Two plates of a quadcopter's body are held 20 mm apart by posts, and 6,000 of these are needed a year. An M3 screw enters each end by 6 mm, and a side panel's moulded sleeve, 8.4 mm outside at its top and with at least 1.5 mm of wall there, slides over the post. The upper plate carries the battery and a camera, which together press down with 64 N at full thrust; assume that two posts take it all, outdoors and in the damp.

The sleeve leaves room for a post of at most 5.4 mm, less some play, so I make it 5 mm round. Around an M3 thread that leaves a 1 mm wall, or 12.6 mm² of metal. Half of 64 N on that is 2.5 MPa, so strength doesn't decide the material; 6061-T6 is light, turns well and can be anodised against the damp.

A round post comes straight off bar in a lathe, and needs no turning to an angle when the sleeve goes on. The 2.5 mm core hole runs right through, and each end is tapped 7 mm deep, 1 mm more than the screws reach. Both ends are alike, so it can't be fitted upside down, and 0.3 mm chamfers lead the sleeve on.

The part in build123d (millimetres):

```python
"""Standoff."""

from build123d import *

STANDOFF_H = 20
PITCH = {2: 0.4, 3: 0.5}  # metric coarse
STANDOFF_D = 5
END_CHAMFER = 0.3
STANDOFF_THREAD = 7
UP = (Align.CENTER, Align.CENTER, Align.MIN)
diameter = STANDOFF_D
length = STANDOFF_H
thread = 3
depth = STANDOFF_THREAD

with BuildPart() as spacer:
    Cylinder(diameter / 2, length, align=UP)
    chamfer(spacer.edges().filter_by(GeomType.CIRCLE), END_CHAMFER)
    Cylinder((thread - PITCH[thread]) / 2, length, align=UP, mode=Mode.SUBTRACT)
    with Locations((0, 0, 0), (0, 0, length - depth)):
        Cylinder(thread / 2, depth, align=UP, mode=Mode.SUBTRACT)

result = spacer.part
```
